Inside a delivery robot's nose, this part carries four units and holds up the front of the plastic rim. Measure up from the base plate and forward from its two M6 bolts, which stand 120 to each side of the middle; the plate ends 30 forward. The units' mounting plane is 61 forward. Each has two M4 screws: stereo camera (height 301.5, pitch 50), radar (181.5, 50), lid lock (337, 38 to the left, 36) and lid switch (324.5, 18.5 to the right, 18). The rim's underside is at 360.5, with M4 screws 83 forward and 97 to each side. A lid striker, 3 thick and 28 from front to rear, drops through on the middle line, its centre 80 forward. The shell's inner face is bowed: at the foot it starts 61 forward on the middle line and 47 forward at 135 to each side, and it leans out at 52 degrees. A 4 mm cable crosses 80 to the left, at height 150 to 210. Forcing the lid lifts the lock with 220 N. Sixty a year; damp air.

Foot, mounting plane and rim support lie at three levels, so one folded strip can join them. I cut it from 3 mm 5052-H32, which bends well and resists damp, and give all bends the same 4 mm inside radius.

The foot lies on the base plate. From there the sheet slopes forward before it turns upright, because an upright web down to the foot would meet the shell's rounded bottom corner. At the top it folds into a shelf under the rim, with holes for M4 clinch nuts. The foot is 270 wide to take the bolts; the upper part narrows to 224.

A 20 mm notch lets the striker pass. Two side windows measure 44 x 150, and the left one passes the cable; two of 76 x 60 lie on the middle line, above and below the radar.

The lock pulls 20.5 mm from the web's middle: 220 N give 4.5 N m. Where the windows overlap, 62 mm of width remains, so the mean stress is about 49 MPa. The lock's side carries more, at most about twice that, which is still below yield, 193 MPa.

The foot is worse off. Its bolts lie 80 mm behind the pull, which makes 17.6 N m, or 8.8 N m at each bolt. About 33 mm of sheet works there (15 to the edge and 25 inward, less the 7 mm hole), so the stress is about 180 MPa. That leaves no reserve. Before the frame is made, it needs a loose strip of the same 3 mm sheet, 270 x 38, on the foot under both bolt heads, with bolts 5 mm longer; the strip halves the stress.

CAD program (OpenSCAD, mm):

```openscad
// Front frame, in the robot's coordinates: x runs to the left, the front is -y, z is up.
//
// The base plate's top lies at z = 318.5, and its two bolts stand at y = -235.

$fn = 96;
eps = 0.01;

SHEET = 3;                          // structural sheet
BEND = 4;                           // and its inside bend radius
WALL = 3;                           // thickness of the plastic shell and rim
CLEAR_4 = 4.5;                      // clearance hole
CLINCH_4 = 5.4;                     // hole
SIDES = [1, -1];
BOLT_X = 120;                       // body bolts
BOLT_Y = -235;
BODY_L = 712;
KEEL_Z = 308;
RIM_TOP = 682;
STEREO_Z = 620;
RIM_SCREWS = [for (s = SIDES) [s * 97, -318]];
TUB_BUSH_FLANGE = 6;
TUB_BUSH_SQUEEZE = 1.5;
BASE_Z = KEEL_Z + WALL + TUB_BUSH_FLANGE - TUB_BUSH_SQUEEZE;
FOOT_Z = BASE_Z + SHEET;
FRONT_WEB_Y = -296;
FRONT_FOOT_Y = [-218, -260];
FRONT_KNEE_Z = 365;
FRONT_W = [270, 224];
FRONT_SHELF_Y = -333;

// bought units: centre (x, z) and pitch of the two screws
STEREO = [[0, STEREO_Z], 50];
RADAR = [[0, 500], 50];
BOLT_CASE = [[38, 655.5], 36];
LID_SWITCH = [[-18.5, 643], 18];    // sees the striker's tip only within 3 of home, where the bolt is sure to enter

SHELF_NOTCH = 10;
FRONT_UNITS = [STEREO, RADAR, BOLT_CASE, LID_SWITCH];

h = SHEET / 2;
foot = FRONT_W[0] / 2;
top = FRONT_W[1] / 2;

// The two screws of a bought unit.
function pair(unit) = [for (s = SIDES) unit[0] + [s * unit[1] / 2, 0]];

function dir(a) = [cos(a), sin(a)];
function heading(p, q) = atan2(q[1] - p[1], q[0] - p[0]);

// Arc at corner b of the line a-b-c, rounded with radius r and shifted by d to the left.
function bend(a, b, c, r, d) =
    let (start = heading(a, b),
         turn = (heading(b, c) - start + 540) % 360 - 180,
         s = sign(turn),
         centre = b - r * tan(abs(turn) / 2) * dir(start) + s * r * dir(start + 90),
         n = ceil(abs(turn) * $fn / 360))
    [for (i = [0 : n]) centre + (r - s * d) * dir(start - s * 90 + turn * i / n)];

// One skin of the sheet, at distance d to the left of its mid-line.
function skin(points, r, d) =
    let (n = len(points) - 1)
    [
        points[0] + d * dir(heading(points[0], points[1]) + 90),
        for (i = [1 : n - 1]) each bend(points[i - 1], points[i], points[i + 1], r, d),
        points[n] + d * dir(heading(points[n - 1], points[n]) + 90)
    ];

// Bent sheet: its mid-line runs through points in (y, z), and it is centred on x = 0.
module folded(points, width, t = SHEET, r = BEND) {
    right = skin(points, r + t / 2, -t / 2);
    rotate([90, 0, 90])
        linear_extrude(width, center = true)
            polygon([
                each skin(points, r + t / 2, t / 2),
                for (i = [len(right) - 1 : -1 : 0]) right[i]
            ]);
}

module rounded_rectangle(x, y, r) {
    offset(r = r) square([x - 2 * r, y - 2 * r], center = true);
}

// Openings in the front view (x, z).
module front_openings() {
    for (m = [0, 1]) mirror([m, 0]) {
        polygon([[foot, 400], [foot + eps, 400], [foot + eps, RIM_TOP], [top, RIM_TOP], [top, 560]]);
        translate([76, 490]) rounded_rectangle(44, 150, 12);
    }
    translate([0, RIM_TOP]) rounded_rectangle(2 * SHELF_NOTCH, 30, 3);   // for the striker
    for (z = [420, 565])
        translate([0, z]) rounded_rectangle(76, 60, 12);
    for (unit = FRONT_UNITS, p = pair(unit))
        translate(p) circle(d = CLEAR_4);
}

difference() {
    folded([
        [FRONT_FOOT_Y[0], FOOT_Z + h],
        [FRONT_FOOT_Y[1], FOOT_Z + h],
        [FRONT_WEB_Y + h, FRONT_KNEE_Z],
        [FRONT_WEB_Y + h, RIM_TOP - WALL - h],
        [FRONT_SHELF_Y, RIM_TOP - WALL - h]
    ], FRONT_W[0]);

    rotate([90, 0, 0]) linear_extrude(BODY_L) front_openings();

    for (sx = SIDES)
        translate([sx * BOLT_X, BOLT_Y, FOOT_Z - eps])
            cylinder(d = 7, h = SHEET + 2 * eps);

    for (p = RIM_SCREWS)
        translate([p[0], p[1], RIM_TOP - 10])
            cylinder(d = CLINCH_4, h = 10);
}
```
